A servo motor turns a robot's hollow wrist shaft through one pair of spur gears. This is the gear on the shaft. Distances count along the shaft from the face of the ball bearing that it sits against.

- Shaft: 45 mm, ending at 22 mm. Its key is 8 mm wide, stands 2 mm proud and is 14 mm long, centred at 11 mm.
- Bearing: the inner ring is 54 mm across; nothing else of it may be touched.
- Pinion: 36 teeth, module 2, 20° pressure angle, axis 120 mm away, teeth from 5 to 23 mm.
- Room: a chamber of 178 mm diameter; another gear begins at 26 mm.
- Torque on the shaft: 15 N m rated, 37 N m peak, at up to 2,420 rpm, in oil.
- Backlash matters, since the arm is positioned through this pair.
- Annual need: 40.

With module 2 and 120 mm between centres, the pair has 120 teeth in all, so this wheel has 84. Its tips reach 172 mm and clear the chamber by 3 mm.

The peak torque puts 37 / 0.084 = 440 N on the teeth. Over a 16 mm face that is about 31 MPa at the root, so wear and accuracy decide the material, not strength. Case-hardening steel is turned, hobbed, broached and hardened, and the bore is then ground true. Hardening warps the teeth, and they run at 21 m/s, so they are ground last, centred on the bore. The teeth are thinned by 0.1 mm for backlash.

The teeth lie from 6 to 22 mm, within the pinion's width with 1 mm to spare at each side. A 54 mm hub bridges the first 6 mm and touches only the bearing's inner ring. The bore is 45.04 mm, which leaves a thin gap for retaining compound. The compound takes up play, and the key carries the torque if it lets go.

CAD program (FreeCAD, mm):

```python
"""A4 wheel."""

import math
import FreeCAD as App
import Part
from FreeCAD import Vector

X, Y, Z = Vector(1, 0, 0), Vector(0, 1, 0), Vector(0, 0, 1)
ORIGIN = Vector(0, 0, 0)


def polar(radius, degrees):
    return Vector(radius * math.cos(math.radians(degrees)), radius * math.sin(math.radians(degrees)), 0)


BOND = 0.04
KEYS = {15: (5, 5, 3), 19: (6, 6, 3.5), 30: (8, 5, 3), 32: (10, 8, 5), 45: (8, 5, 3)}  # DIN 6885 by shaft: width, height, depth in the shaft; low form on tubes
GEAR_MODULE = 2
WHEEL_TEETH = 84
WHEEL_WIDTH = 16
BACKLASH = 0.1
PINION_FLOOR = 4
WHEEL_LENGTH = {"A4": WHEEL_WIDTH + 2 + PINION_FLOOR, "A5": WHEEL_WIDTH + 2}


def turned(profile):
    """A profile of (radius, height) revolved about the Z axis."""
    points = [Vector(r, 0, z) for r, z in profile]
    return Part.Face(Part.makePolygon(points + points[:1])).revolve(ORIGIN, Z, 360)


def keyway_top(shaft):
    return shaft / 2 + KEYS[shaft][1] - KEYS[shaft][2] + 0.3


def keyway(shaft, z0, z1):
    width = KEYS[shaft][0]
    return Part.makeBox(keyway_top(shaft), width, z1 - z0, Vector(0, -width / 2, z0))


def half_tooth(teeth, radius, backlash=BACKLASH):
    """Half the angle, in degrees, of a 20 degree involute tooth at that radius."""
    pitch, pressure = GEAR_MODULE * teeth / 2, math.radians(20)
    involute = lambda a: math.tan(a) - a
    return math.degrees((math.pi * GEAR_MODULE / 2 - backlash) / (2 * pitch) + involute(pressure) - involute(math.acos(min(pitch * math.cos(pressure) / radius, 1))))


def spur_outline(teeth, inside):
    pitch = GEAR_MODULE * teeth / 2
    radii = [pitch + GEAR_MODULE * k for k in (-1.25, -0.7, 0, 0.5, 1)]
    edges = []
    for k in range(teeth):
        a = 360 / teeth * k
        rising, falling = ([polar(r, a + s * half_tooth(teeth, r)) for r in radii] for s in (-1, 1))
        flanks = []
        for points in (rising, falling):
            curve = Part.BSplineCurve()
            curve.interpolate(points)
            flanks.append(curve.toShape())
        tip = Part.makeLine(rising[-1], falling[-1])
        root = Part.makeLine(falling[0], polar(radii[0], a + 360 / teeth - half_tooth(teeth, radii[0])))
        edges += [flanks[0], tip, flanks[1], root]
    hole = Part.Wire([Part.makeCircle(inside / 2)])
    return Part.makeFace([Part.Wire(edges), hole], "Part::FaceMakerBullseye")


def wheel_blank(shaft, length):
    tip, hub, bore, face = GEAR_MODULE * (WHEEL_TEETH + 2) / 2, shaft / 2 + 4.5, (shaft + BOND) / 2, length - WHEEL_WIDTH
    return [(bore + 0.3, 0), (hub, 0), (hub, face), (tip, face), (tip, length), (bore + 0.3, length), (bore, length - 0.3), (bore, 0.3)]


shaft = 45
length = WHEEL_LENGTH["A4"]

gear = turned([(min(r, shaft), z) for r, z in wheel_blank(shaft, length)])
rim = spur_outline(WHEEL_TEETH, shaft + 20).extrude(Z * WHEEL_WIDTH)
rim.translate(Z * (length - WHEEL_WIDTH))
gear = gear.fuse(rim).removeSplitter()
gear = gear.cut(keyway(shaft, 0, length))

result = gear
Part.show(result)
```
